- Bearing between the connecting rod and the floating piston pin of a small two-stroke.
- The rod is 7075 aluminium, 4 mm thick, with a 5.20 mm hole. A 1 mm oil hole enters it from the end of the rod.
- The pin is hardened steel, 3.98 mm in diameter.
- The rod swings 16.7 degrees each way at up to 42,000 rpm, under 1.3 kN.
- The only oil is the 8-12 % in the methanol fuel.
- It must stay put in the rod for the engine's life. 4,000 a year.

A hardened pin that only rocks never builds a full oil film, and bare aluminium would pick up on it. Phosphor bronze bears that, and it can be turned from bar with a wall of only 0.6 mm.

The bore is drawn at its finished 4.00 mm, but pressing the bush into the rod closes it by about 0.01 mm, which would halve the pin's play and is too little for a reamer to cut. It must therefore be turned to 3.9 mm and reamed to 4.00 mm in the rod, so that the pin floats with 0.02 mm of play. Pressure is 1,300 N / (4 x 3.9 mm²) = 83 MPa, which is high, so the full 4 mm of rod thickness is used.

The outside is 5.22 mm, a 0.02 mm press in the rod. One end is reduced to 5.0 mm and tapers out over 0.4 mm, so that it starts square in the hole. The bore has a 0.1 mm chamfer at that end. A 1 mm cross hole in one wall lines up with the rod's oil hole when pressed in.

The model, in CadQuery:

```python
"""Small end bush."""

import cadquery as cq

ROD_W = 4
SMALL_EYE = (4, 5.2, 8.2, 0.1)
OIL_HOLE, PRESS = 1, 0.02

eye = SMALL_EYE
bush_profile = [
    (0, -ROD_W / 2),
    ((eye[1] - 0.2) / 2, -ROD_W / 2),
    ((eye[1] + PRESS) / 2, -ROD_W / 2 + 0.4),
    ((eye[1] + PRESS) / 2, ROD_W / 2),
    (0, ROD_W / 2),
]

bush = (
    cq.Workplane("XZ")
    .polyline(bush_profile)
    .close()
    .revolve(360, (0, 0, 0), (0, 1, 0))
    .faces(">Z")
    .workplane()
    .hole(eye[0])
    .faces("<Z")
    .edges(cq.selectors.RadiusNthSelector(0))
    .chamfer(eye[3])
)

oil_hole = cq.Workplane("YZ").circle(OIL_HOLE / 2).extrude(5)

result = bush.cut(oil_hole)
```
